Spectacles under test rest by their bridge on a small nose rest, and this part holds that rest above a 20 x 20 mm slotted bar with an M4 nut in its front slot. Taking the middle of the bar's front face as datum, the rest's mounting face lies 2.5 mm behind it, with 3.4 mm screw holes 38 and 44.5 mm up; a finger clamp works on an M5 screw whose upright axis is 5 mm in front of it, and presses a 2 mm pad that slides between 60.5 and 65.5 mm up and must not turn. The clamp's 19 mm cup, 4 mm deep, may come down over this part's top; light paths pass on both sides, so it must stay within 10 mm of the middle. The spectacles weigh 100 g; ten a year.

One M4 screw in a slot would let a post swing, so this one also needs a shoulder on the bar. Above the bar it is 2.5 mm deeper to the rear, and that ledge lies on the bar's top and keeps the part upright. The same step brings the rear face to where the nose rest mounts.

I mill it from 6061 and anodise it. It is 12 mm wide, well inside the light paths, and tapers to 10 mm near the top.

From 58.5 mm up to its top at 66.5 it is parallel, 10 x 14.5 mm. A pad with a matching opening slides there and cannot turn with the clamp. The farthest corner is 9.0 mm from the clamp's axis, so it fits in the 19 mm cup.

The M5 thread goes 12.5 mm down from the top. Its drilled hole ends about 5 mm above the upper of the two M3 threads for the rest.

CAD program (OpenSCAD, mm):

```openscad
// Nose upright. The origin is where its screw meets the crossbar's front.

$fn = 96;
eps = 0.01;

// By thread diameter
PITCH = [[2.5, 0.45], [3, 0.5], [4, 0.7], [5, 0.8], [6, 1], [8, 1.25]];
TAP_DRILL = [[2.5, 2.05], [3, 2.5], [4, 3.3], [5, 4.2], [6, 5], [8, 6.8]];
CLEAR = [[2.5, 2.9], [3, 3.4], [4, 4.5], [5, 5.5], [6, 6.6], [8, 9]];
COUNTERBORE = [[4, 8], [5, 10], [6, 11]];

BAR = 20;
BAR_Y = 195;
BAR_Z = 186.5;
BAR_FRONT = BAR_Y - BAR / 2;
UPRIGHT_W = 12;
UPRIGHT_TIP_W = 10;
UPRIGHT_T = 12;
UPRIGHT_WAIST = 215;
UPRIGHT_TIP = 245;
UPRIGHT_TOP = 253;  // between these it is parallel, and keys the clamp's pad
UPRIGHT_LEDGE = 2.5;  // lies on the crossbar
NOSE_SCREWS = [224.5, 231];
UPRIGHT_SUNK = 4.5;
CLAMP_Y = 180;
CLAMP_THREAD = 12.5;

// A blind thread down from its mouth, drilled two pitches deeper.
module tapped(d, depth) {
    drill = lookup(d, TAP_DRILL);
    deep = depth + 2 * lookup(d, PITCH);
    tip = drill / 2 / tan(59);
    rotate_extrude()
        polygon([
            [0, eps], [0, -deep - tip], [drill / 2, -deep],
            [drill / 2, -depth], [d / 2, -depth], [d / 2, eps]
        ]);
}

// A through hole down from its mouth, with a sunk head.
module counterbored(d, sunk, depth) {
    translate([0, 0, -sunk])
        cylinder(d = lookup(d, COUNTERBORE), h = sunk + eps);
    translate([0, 0, -depth - eps])
        cylinder(d = lookup(d, CLEAR), h = depth + eps);
}

top = UPRIGHT_TOP - BAR_Z;
waist = UPRIGHT_WAIST - BAR_Z;
half = [
    [UPRIGHT_W / 2, -BAR / 2],
    [UPRIGHT_W / 2, waist],
    [UPRIGHT_TIP_W / 2, UPRIGHT_TIP - BAR_Z],
    [UPRIGHT_TIP_W / 2, top]
];

difference() {
    translate([0, UPRIGHT_LEDGE, 0])
        rotate([90, 0, 0])
            linear_extrude(UPRIGHT_T + UPRIGHT_LEDGE)
                polygon(concat(half, [for (i = [3:-1:0]) [-half[i][0], half[i][1]]]));

    // Crossbar
    translate([-UPRIGHT_W / 2 - eps, 0, -BAR / 2 - eps])
        cube([UPRIGHT_W + 2 * eps, UPRIGHT_LEDGE + eps, BAR + eps]);

    // Crossbar screw
    translate([0, -UPRIGHT_T, 0])
        rotate([90, 0, 0])
            counterbored(4, UPRIGHT_SUNK, UPRIGHT_T);

    // Nose screws
    for (z = NOSE_SCREWS)
        translate([0, UPRIGHT_LEDGE, z - BAR_Z])
            rotate([-90, 0, 0])
                tapped(3, 7);

    // Clamp screw
    translate([0, CLAMP_Y - BAR_FRONT, top])
        tapped(5, CLAMP_THREAD);
}
```
